Background: a double-acting cylinder with a standing rod and a travelling barrel needs its piston. Heights run from the piston's lower face.

- Barrel: 100 mm honed bore. Its flat bottom rests against the lower face when retracted, and oil must still get in there.
- Rod, from above: a 4 mm relief, 29 mm of M64 × 2 thread, a 58 mm nose, 56.5 mm from shoulder to end face. It seats on the end face with 2,000 N m and must not work loose. Its 40 mm bore carries the oil for the upper side, so the thread needs no seal.
- Feed tube on the axis: 16 mm, 14.7 mm past the rod's end, sealed by its own O-ring; it brings the oil for the underside.
- A bronze ring, 76 to 92 mm in diameter, lands on the upper face with up to 236 kN and turns there at 55 kN.
- Pressure: 300 bar from either side.
- Length: at most 85 mm.
- Make 150 a year.

The rod and feed tube set the length: a 56 mm socket and a 15 mm tube seat take 71 mm, and 5 mm for the floor and its recess makes 76. C45 bar is turned, with socket, lands and grooves cut in one chucking so that they run true.

A 14 mm groove for a double-acting seal lies between two grooves for guide strip, which keep steel off the bore. The body is 99.5 mm in diameter.

The lock screw's hole opens in the floor of the upper guide groove, where the strip covers it. Four 10 mm holes in the lower face, on a 37 mm radius, take the tightening tool: 2,000 N m is 13.5 kN on each pin.

A recess 50 mm wide and 2 mm deep lets oil spread when the piston stands on the barrel's bottom. The upper face stays plain for the bronze ring.

The part in build123d (millimetres):

```python
"""Piston."""

from collections import namedtuple
from math import cos, radians, sin, tan
from build123d import *

Bore = namedtuple("Bore", "d depth tap pitch thread sink", defaults=(0, 0, 0, 0))
Groove = namedtuple("Groove", "root z width")
Screwed = namedtuple("Screwed", "d pitch low high")
SIDES = (0, 90, 180, 270)
BORE = 100
FEED_D = 16
ROD_THREAD_D = 64
ROD_PITCH = 2
ROD_NOSE_D = 58
RELIEF = 4
SOCKET_L, SOCKET_THREAD_L, FEED_SEAT_L = 56, 35, 15
PORT_Z = 107
CENTRE_HOLE = Bore(10, PORT_Z + 2)
PISTON_L = 76
PISTON_D = BORE - 0.5
WEAR_W, WEAR_T = 9.7, 1.5  # grooves for 9.5 x 1.5 guide strip
PISTON_OUT = [(PISTON_D - 2, 0), (PISTON_D, 1), (PISTON_D, PISTON_L - 1), (PISTON_D - 2, PISTON_L)]
PISTON_WEAR = [Groove(BORE - 2 * WEAR_T, z, WEAR_W) for z in (18, 56)]
PISTON_SEAL = Groove(86, 35, 14)
PISTON_RECESS_D, PISTON_RECESS = 50, 2
PISTON_LOCK_Z, PISTON_LOCK_HOLE = PISTON_WEAR[1].z + WEAR_W / 2, Bore(6.8, 22, 8, 1.25, 20.5)
PISTON_SPANNER_HOLE, PISTON_SPANNER_R = Bore(10, 11), 37


def polar(angle, r, across=0):
    """The point at radius r and that angle, moved across toward larger angles."""
    s, c = sin(radians(angle)), cos(radians(angle))
    return (r * s + across * c, r * c - across * s)


def radial(angle, r, z, across=0):
    """A place on the side of a piece: its z points outward and its x along the axis."""
    return Location(Plane(origin=(*polar(angle, r, across), z), x_dir=(0, 0, 1), z_dir=(*polar(angle, 1), 0)))


def on_circle(d, angles, z):
    return [Pos(*polar(angle, d / 2), z) for angle in angles]


def half_section(outside, inside=None):
    """The face that is revolved: both lists give (diameter, z) from the lower end up."""
    inside = inside or [(0, outside[0][1]), (0, outside[-1][1])]
    with BuildSketch(Plane.XZ) as section:
        Polygon(*[(d / 2, z) for d, z in outside + inside[::-1]], align=None)
    return section.sketch


def groove_sections(grooves, rim):
    """The sections of grooves, from their roots to the diameter rim."""
    with BuildSketch(Plane.XZ) as sections:
        for root, z, width in grooves:
            with Locations(((root + rim) / 4, z + width / 2)):
                Rectangle(abs(rim - root) / 2, width)
    return sections.sketch


def bit(hole, flat=False, over=0):
    """The room of a hole that goes down from z = 0, begun `over` above a curved face."""
    wide = hole.tap or hole.d
    steps = [(0, -hole.depth - (0 if flat else hole.d / 2 * tan(radians(31)))), (hole.d, -hole.depth)]
    if hole.tap:
        steps += [(hole.d, -hole.thread), (wide, -hole.thread)]
    if hole.sink:
        steps.append((wide, (wide - hole.sink) / 2))
        wide = hole.sink
    steps += [(wide, z) for z in sorted({0, over})]
    with BuildPart() as room:
        revolve(half_section(steps, [(0, over)]), Axis.Z)
    return room.part


CUT = Mode.SUBTRACT
PISTON_LOCK_PLACE = radial(0, PISTON_D / 2, PISTON_LOCK_Z)
PISTON_SPANNER_PLACES = [place * Rot(180, 0, 0) for place in on_circle(2 * PISTON_SPANNER_R, SIDES, 0)]
SOCKET = [(ROD_THREAD_D + 0.4, 0), (ROD_THREAD_D, 0.2), (ROD_THREAD_D, SOCKET_THREAD_L + RELIEF), (ROD_NOSE_D + 1.6, SOCKET_THREAD_L + RELIEF), (ROD_NOSE_D, SOCKET_THREAD_L + RELIEF + 1.5),
          (ROD_NOSE_D, SOCKET_L), (FEED_D + 2.4, SOCKET_L), (FEED_D, SOCKET_L + 1.2 / tan(radians(30))), (FEED_D, SOCKET_L + FEED_SEAT_L)]
HEAD_RELIEF = Groove(ROD_THREAD_D + 0.5, SOCKET_THREAD_L, RELIEF)
PISTON_THREAD = Screwed(ROD_THREAD_D, ROD_PITCH, PISTON_L - SOCKET_THREAD_L, PISTON_L)
PISTON_RELIEF = Groove(HEAD_RELIEF.root, PISTON_THREAD.low - RELIEF, RELIEF)
PISTON_IN = [(PISTON_RECESS_D, 0), (PISTON_RECESS_D, PISTON_RECESS), (CENTRE_HOLE.d, PISTON_RECESS), (CENTRE_HOLE.d, PISTON_L - SOCKET[-1][1])] + [(d, PISTON_L - z) for d, z in SOCKET[::-1]]

with BuildPart() as part:
    revolve(half_section(PISTON_OUT, PISTON_IN), Axis.Z)
    revolve(groove_sections(PISTON_WEAR + [PISTON_SEAL], BORE), Axis.Z, mode=CUT)
    revolve(groove_sections([PISTON_RELIEF], ROD_THREAD_D - 2), Axis.Z, mode=CUT)
    with Locations(PISTON_LOCK_PLACE):
        add(bit(PISTON_LOCK_HOLE), mode=CUT)
    with Locations(*PISTON_SPANNER_PLACES):
        add(bit(PISTON_SPANNER_HOLE), mode=CUT)

result = part.part
```
